A circuit breaker has a knock-out for accessories in the left side of its cover. Until one is fitted, a blank covers the place; the fitter prises it out with a screwdriver, and it should survive that. Depths run forward from the cover's back edge, heights from the middle of its nose, in mm.

- Seat: an L, its floor 1.3 inside the breaker's side plane. It covers depth 1.1 to 21.3 at heights 8.8 to 21.2, and from there forward heights −19.5 to 21.2. Its front edge is an arc of radius 126.9, at depth 32.4 in the middle.
- Two openings pass through the floor at depth 23 to 29, each 1.8 high. Their outer faces are at heights −16 and 17, and ledges behind them end 7 inside the side plane. There is free room to 12.
- A notch for the screwdriver, at depth 24 to 28, widens the seat down to height −20.3. It is as deep as the seat's floor.
- Nothing may project past the side plane, as other devices stand against it.
- Air −30 to 70 °C, flame-retardant.
- Yearly need: 100,000.

This cover plate must snap in, stay flat against the next device and come out again whole. It is moulded in flame-retardant polycarbonate, which is tough in the cold and bends far enough for a snap.

The plate is 1.1 mm thick in a 1.3 mm seat, so its face stays 0.2 mm inside the side plane. Its L outline follows the seat with a 0.2 mm gap all round.

Two arms, 4 mm wide and 1.1 mm thick, pass through the openings. Their barbs stand 0.5 mm past the outer faces and catch behind the ledges. With the barb's crest 6.25 mm from the plate, the strain on entry is 1.5 × 1.1 × 0.5 / 6.25² = 2.1 %. The backs of the barbs slope, so that prising bends the arms inward; square backs would lock and tear. The cover is polycarbonate too, which has a friction of about 0.5 to 0.65 on itself. A back rising 0.55 mm over 0.3 mm would lock once friction reaches 0.3 / 0.55 = 0.55, so the slope runs 0.55 mm, for 45°, and locks only at 1.

The plate lies flat on a floor level with the notch's, so a screwdriver could not get under a square edge. The back of the lower edge therefore has a bevel at the notch, 5 mm wide, 0.6 mm deep at the edge and running out 1.5 mm up the plate. A slide behind each barb frees it from the mould.

The part in OpenSCAD (millimetres):

```openscad
// Side blank, drawn in its place in the breaker: x runs to the right from the breaker's middle, with the left side plane at -40.5,
// y up from the middle of the nose, and z forward, with the cover's back edge at 46 (SEAM).

$fn = 96;

WIDTH = 81;
FLANK = WIDTH / 2;
SEAM = 46;
CROWN = 79.5;
CROWN_R = 128;
SKIN = 1.1;  // thickness of the plate
SIDE_PORT = [69, 75];
SIDE_PORT_Y = [-16, 17];
SIDE_CATCH = -33.5;
PRY_SLOPE = 0.55;  // run of the barbs' backs, which rise as much: 45 degrees, as steeper ones lock
PRY_BEVEL = [0.6, 1.5];  // depth at the plate's lower edge, and height up the plate
PRY_BEVEL_W = 5;

// A side profile, drawn as [z, y], from x[0] to x[1].
module prism(x) {
    translate([x[1], 0, 0])
        rotate([0, -90, 0])
            linear_extrude(x[1] - x[0])
                children();
}

// The nose's curved front in the side profile, or a surface so far under it.
module crown(inset) {
    translate([CROWN - CROWN_R, 0])
        circle(CROWN_R - inset, $fn = 720);
}

// Outline (along, across) of a snap arm whose barb stands over the face of its opening. With a sloped back it can be prised out.
module hook(root, catch, face, out, back = 0, thick = 1.2, barb = 0.35) {
    skin = face - 0.05 * out;
    crest = catch + back;
    tip = catch + back + 1;
    polygon([
        [root, skin],
        [catch, skin],
        [crest, face + barb * out],
        [tip, skin - 0.1 * out],
        [tip, skin - thick * out],
        [root, skin - thick * out]
    ]);
}

module side_blank_plate() {
    back = SEAM + 1.3;
    prism([-FLANK + 0.2, -FLANK + 0.2 + SKIN])
        intersection() {
            polygon([
                [back, 9],
                [67.5, 9],
                [67.5, -19.3],
                [CROWN, -19.3],
                [CROWN, 21],
                [back, 21]
            ]);
            crown(1.3);
        }
}

// Lets the screwdriver in behind the plate's lower edge, at the seat's notch.
module pry_bevel() {
    translate([-FLANK + 0.2 + SKIN, -19.3, (SIDE_PORT[0] + SIDE_PORT[1]) / 2])
        linear_extrude(PRY_BEVEL_W, center = true)
            polygon([
                [-2 * PRY_BEVEL[0], -PRY_BEVEL[1]],
                [PRY_BEVEL[0], 2 * PRY_BEVEL[1]],
                [PRY_BEVEL[0], -PRY_BEVEL[1]]
            ]);
}

union() {
    difference() {
        side_blank_plate();
        pry_bevel();
    }
    for (y = SIDE_PORT_Y)
        translate([0, 0, (SIDE_PORT[0] + SIDE_PORT[1]) / 2])
            linear_extrude(4, center = true)
                hook(-FLANK + 1, SIDE_CATCH, y, sign(y), PRY_SLOPE, thick = 1.1, barb = 0.5);
}
```
